- Holds one gearmotor, with a wheel on its shaft, above the flat base plate of a small robot.
- Datum: the motor's axis and the gearhead's front face; z points outward to the wheel.
- Gearmotor: 22 mm across, running inward from z = 0 to -51. As far as z = -18.5 it has four flats, 20.2 mm across, one of them at the bottom, and its front edge is bevelled to 19.4 mm across. Its face has a boss 10 mm across and 1.8 high, and three M2 threads on a 16 mm circle, one of them at the top.
- Base plate: its top is 13.5 mm below the axis, with 2.4 mm holes at x ±10.5, z -6.5 and -23.5. It is reached from below.
- A turning hub starts at z = 4; M2 screw heads are 1.6 high.
- Load at the floor, 30 mm below the axis and anywhere from z = 18 to 38: 17 N up and 12 N sideways. Motor torque up to 1.5 N m.
- Dry rooms. 2,000 a year.

The face stands upright and the plate lies flat, so an angle bent from one laser-cut blank joins them. I run the foot inward under the motor, where there is room.

The 4 mm before the hub decides the thickness. With 2 mm of sheet the boss stays inside its 10.3 mm hole, and the screw heads clear the hub by 0.4 mm. The foot's top then lies 0.5 mm below the motor. The bend's inside radius of 2 mm starts 9.5 mm below the axis. At the gearhead's bevelled edge, 9.7 mm below, it has risen by only 0.01 mm, so the face still seats; a full 22 mm edge would not.

Nuts beside the motor would be hard to hold with a spanner, so the foot is tapped M2. Steel DC01 gives those five turns of thread a good hold. The upright is weakest across the two lower screw holes, where 17.7 mm of its 29 mm width is left. The floor's loads make up to 960 N mm there, or 81 MPa, which mild steel bears. Black paint keeps off rust.

CAD program (FreeCAD, mm):

```python
"""Motor bracket."""

import math
import FreeCAD as App
import Part
from FreeCAD import Vector

M2_CLEAR = 2.4
AXIS_H = 13.5  # motor axis above the plate
BRACKET_W, BRACKET_H, BRACKET_FOOT, BRACKET_T, BRACKET_BEND = 29, 26, 29, 2, 2
BRACKET_CORNER, FOOT_CORNER = 3, 2
FOOT_HOLES = [(x, z) for x in (-10.5, 10.5) for z in (-6.5, -23.5)]
FOOT_THREAD = 2
BOSS_HOLE = 10.3
FACE_PCD = 16
FACE_SCREWS = (90, 210, 330)


def corner(shape, *points):
    """The edges of a shape centred at these points."""
    return [e for e in shape.Edges if any((e.CenterOfMass - Vector(*p)).Length < 0.01 for p in points)]


top, heel, toe = BRACKET_H - AXIS_H, -AXIS_H, BRACKET_T - BRACKET_FOOT
side = [(top, 0), (top, BRACKET_T), (heel, BRACKET_T), (heel, toe), (heel + BRACKET_T, toe), (heel + BRACKET_T, 0)]
profile = Part.makePolygon([Vector(-BRACKET_W / 2, y, z) for y, z in side + side[:1]])
bracket = Part.Face(profile).extrude(Vector(BRACKET_W, 0, 0))
bracket = bracket.makeFillet(BRACKET_BEND + BRACKET_T, corner(bracket, (0, heel, BRACKET_T)))
bracket = bracket.makeFillet(BRACKET_BEND, corner(bracket, (0, heel + BRACKET_T, 0)))
bracket = bracket.makeFillet(BRACKET_CORNER, corner(bracket, *[(x, top, BRACKET_T / 2) for x in (-BRACKET_W / 2, BRACKET_W / 2)]))
bracket = bracket.makeFillet(FOOT_CORNER, corner(bracket, *[(x, heel + BRACKET_T / 2, toe) for x in (-BRACKET_W / 2, BRACKET_W / 2)]))

holes = [Part.makeCylinder(BOSS_HOLE / 2, BRACKET_T)]
for angle in FACE_SCREWS:
    a = math.radians(angle)
    holes.append(Part.makeCylinder(M2_CLEAR / 2, BRACKET_T, Vector(FACE_PCD / 2 * math.cos(a), FACE_PCD / 2 * math.sin(a), 0)))
for x, z in FOOT_HOLES:
    holes.append(Part.makeCylinder(FOOT_THREAD / 2, BRACKET_T, Vector(x, heel, z), Vector(0, 1, 0)))

result = bracket.cut(holes)
Part.show(result)
```
